Four uprights carry the deck of a small tracked sprayer above its chassis. Please design one that serves all four places.

It stands on the top face of a cross member that is 40 mm wide. The deck's cross tube, 30 mm wide, lies 228 mm above that face and runs parallel to the member, centred over it. On the front pair a side panel lies flat against the post's outer face, 20 mm from the post's axis.

The load per post, bumps included, is 4.5 kN down. On a side slope the deck also pushes sideways with 1.1 kN at the top; both ends are held rigidly. Rain, mud and spray chemicals reach it. 1,200 a year.

Strength barely matters here. The side push bends the post by 1.1 kN × 228 / 2 = 125 N·m. In a 40 × 40 × 3 square tube that is 26 MPa, plus 11 MPa from the weight, against 235 for plain S235.

The fit decides the section. A 40 mm tube covers the cross member's full width, so its walls stand over the member's own, and it brings the outer face to the panel's plane. The 30 mm deck tube leaves 5 mm free on each side, but only the outer 3 mm of that is wall. The post's opening is 34 mm wide, so without a cap a 2 mm slot stays open along each side of the deck tube: the weld has a gap to bridge, and rain and spray can get in where no paint does. So the post has a cap, a 40 × 40 × 3 plate welded on all round and dressed flush, and the tube under it is 225 mm long. The plate's lower edge is bevelled by 1.5 mm, so that a weld remains after dressing. That weld is half as thick as the wall and sees about twice the wall's 37 MPa, still under a third of 235. The deck tube has its full 5 mm for the weld. A 3 mm wall takes MIG welds without burning through.

Both ends are square, so the post is one saw length of 225 mm with no holes, and a plate. All four posts are the same and can't be mixed up; only the cap must be on top. They are painted after welding, together with the carrier.

The part in CadQuery (millimetres):

```python
"""Post."""

import cadquery as cq

TUBE_40 = (40, 40, 3, 5)
CROSS_Z = 152
CROSS_TOP = CROSS_Z + TUBE_40[1] / 2
DECK_Z = 400
CAP_T, WELD_CHAMFER = 3, 1.5  # the chamfer under the cap's edge takes its weld, which is dressed flush

w, h, wall, r = TUBE_40
length = DECK_Z - CROSS_TOP - CAP_T

# closes the tube under the narrower deck tube
cap = (
    cq.Workplane("XY", origin=(0, 0, length))
    .rect(w, h)
    .extrude(CAP_T)
    .edges("|Z")
    .fillet(r)
    .faces("<Z")
    .edges()
    .chamfer(WELD_CHAMFER)
)

bore = (
    cq.Workplane("XY")
    .rect(w - 2 * wall, h - 2 * wall)
    .extrude(length)
    .edges("|Z")
    .fillet(r - wall)
)

part = (
    cq.Workplane("XY")
    .rect(w, h)
    .extrude(length)
    .edges("|Z")
    .fillet(r)
    .cut(bore)
    .union(cap)
)

result = part
```
